A filling nozzle hangs on a paste valve by one short horizontal pipe. This is that pipe.

Distances run from its clamped face toward the nozzle.
- Valve outlet: ISO 2852 ferrule with a 50.5 mm flange, gasket groove on a 43.5 mm circle and 25 mm bore.
- Nozzle body: an upright 32 mm cylinder of stainless 316, its axis at 43.2 mm, with a 20 mm side hole on the pipe's axis. Its top flange is 50 mm across, with its underside 19 mm above the pipe's axis. Two M4 gland screws stand in the flange in line with the pipe, 20 mm either side of the body's axis.
- It carries the nozzle, under 1 kg, and 2.8 bar of pressure.
- Food passes through: no steps, and no gaps in the joint to the nozzle.
- Washed every shift; 300 a year.

The valve's bore is 25 mm and the nozzle's hole 20 mm, so the change of size has to happen in this piece. I taper the bore over the first 6 mm and keep it at 20 mm from there on.

Ferrule and pipe are turned in one piece from 316. The flange has the standard gasket groove, and a back that slopes at 20 degrees for the clamp. The pipe is 23 mm outside, so its wall is 1.5 mm. At 2.8 bar that is stressed to about 2 MPa, and the nozzle's weight adds under 1 MPa. A push of 200 N on the nozzle, 100 mm above or below the pipe's axis, gives about 40 MPa; 316 yields at about 200 MPa.

The far end is coped to a 32 mm cylinder, so it sits on the body without a socket that would trap food. It touches the body all round. The joint is a TIG weld right through the wall, polished outside. That takes two things: a thin wall, and room for the torch.

TIG without a groove goes through about 3 mm. This joint is 1.5 mm deep, and about 2 mm at the sides. With a 29 mm pipe it would be 4.5 mm deep, and about 6 mm at the sides, so a gap would stay open to the food unless the coped end were bevelled all round. The thin pipe needs no bevel. It is welded with 316L rod and argon inside, and the root is reamed flush at 20 mm.

The body's flange hangs 7.5 mm above the pipe and 9 mm out over the joint, where no torch gets in. I ask the designer of the body and its gland to cut the flange flush with the body on the pipe's side, 16 mm from its axis, before welding. The two gland screws then move a quarter turn round, in flange and gland alike. Until the flange is cut, the top of the joint can't be welded.

CAD program (CadQuery, mm):

```python
"""Nozzle inlet."""

from math import radians, tan
import cadquery as cq

FLANGE_D, GROOVE_D, JOINT_BORE = 50.5, 43.5, 25
FERRULE_RIM, FERRULE_TAPER, BEAD_R, ENTRY_L = 2.85, 20, 1.5, 6
GASKET_GAP = 1.6
VALVE_X = 408
STUB_D = 23  # a wall of 1.5 mm, so that a TIG weld goes right through without a bevel
OUTLET_REACH = 83
NOZZLE_X = 535
NOZZLE_D = 32
INLET_BORE = 20


def taper_foot(flange, neck):
    """Where a ferrule's back taper reaches this diameter."""
    return -FERRULE_RIM - (flange - neck) / 2 * tan(radians(FERRULE_TAPER))


def make_stub(length, bore):
    """A bored stub with a clamp flange: the face lies on z = 0, the neck points down."""
    body = (
        cq.Workplane("XZ")
        .polyline(
            [
                (JOINT_BORE / 2, 0),
                (FLANGE_D / 2, 0),
                (FLANGE_D / 2, -FERRULE_RIM),
                (STUB_D / 2, taper_foot(FLANGE_D, STUB_D)),
                (STUB_D / 2, -length),
                (bore / 2, -length),
                (bore / 2, -ENTRY_L),
            ]
        )
        .close()
        .revolve(360, (0, 0), (0, 1))
    )
    groove = (
        cq.Workplane("XZ")
        .center(GROOVE_D / 2, 0)
        .circle(BEAD_R)
        .revolve(360, (-GROOVE_D / 2, 0), (-GROOVE_D / 2, 1))
    )
    return body.cut(groove)


INLET_L = NOZZLE_X - VALVE_X - OUTLET_REACH - GASKET_GAP / 2  # from its face to the nozzle's axis

nozzle = (
    cq.Workplane("XZ", origin=(0, 0, -INLET_L))
    .circle(NOZZLE_D / 2)
    .extrude(STUB_D, both=True)
)

result = make_stub(INLET_L - 8, INLET_BORE).cut(nozzle)  # coped to the body
```
